Oil that seeps past the piston of a lifting cylinder collects on the rod side and has to return to the tank. A line along the barrel takes it to a hose at the cylinder's foot. Distances run along the cylinder from its base pin, and sideways from its axis.

- Port: a round seat 10.1 mm across and 6 mm deep in the side of the 90 mm barrel, at 425.5 mm.
- Cylinder base: a 10.5 mm guide hole at 88 mm sideways, from 60 to 89 mm.
- Hose union: pushes onto a 10 mm end, which lies at 40 mm.
- A valve, 25 mm across its corners, hangs below the base at 64 mm sideways.
- The oil is practically without pressure. The joint at the port must be tight and stand knocks.
- 60 a year.

Port and guide hole are square to each other, so the line needs a single bend. I use hydraulic tube, 10 × 1.5 mm, in mild steel, which bends cold and can be brazed into the barrel. Its 7 mm bore is generous for seepage, and the wall stands up to the collets of the push-on union.

The bend has a 24 mm radius on the centre line, 2.4 times the diameter. From the port to the long run is 49 mm sideways, so 25 mm stays straight: 6 mm enters the seat and the rest leaves room for the torch.

The long leg drops straight through the guide hole, which steadies it, and ends 20 mm below the base for the union. At 88 mm from the axis the tube passes the valve with about 6 mm to spare.

The model, in build123d:

```python
"""Leak pipe."""

from build123d import *

BARREL_D = 90
STROKE = 300
BASE_FROM = 60
BASE_T = 29
PISTON_L = 26
SPIGOT_L = 11
BARREL_FROM, BARREL_L = BASE_FROM + BASE_T, PISTON_L + STROKE + 2 * SPIGOT_L
PIPE_Y, PIPE_D, PIPE_WALL, PIPE_BEND_R = 88, 10, 1.5, 24
LEAK_PORT_Z = BARREL_L - SPIGOT_L - 0.5
PIPE_SEAT_L = 6
PIPE_FROM, PIPE_TOP, PIPE_END_Y = BASE_FROM - 20, BARREL_FROM + LEAK_PORT_Z, BARREL_D / 2 - PIPE_SEAT_L

with BuildPart() as pipe:
    with BuildLine(Plane.YZ) as path:
        FilletPolyline((PIPE_Y, PIPE_FROM), (PIPE_Y, PIPE_TOP), (PIPE_END_Y, PIPE_TOP), radius=PIPE_BEND_R)
    with BuildSketch(Plane((0, PIPE_Y, PIPE_FROM))):
        Circle(PIPE_D / 2)
        Circle(PIPE_D / 2 - PIPE_WALL, mode=Mode.SUBTRACT)
    sweep(path=path.line)

result = pipe.part
```
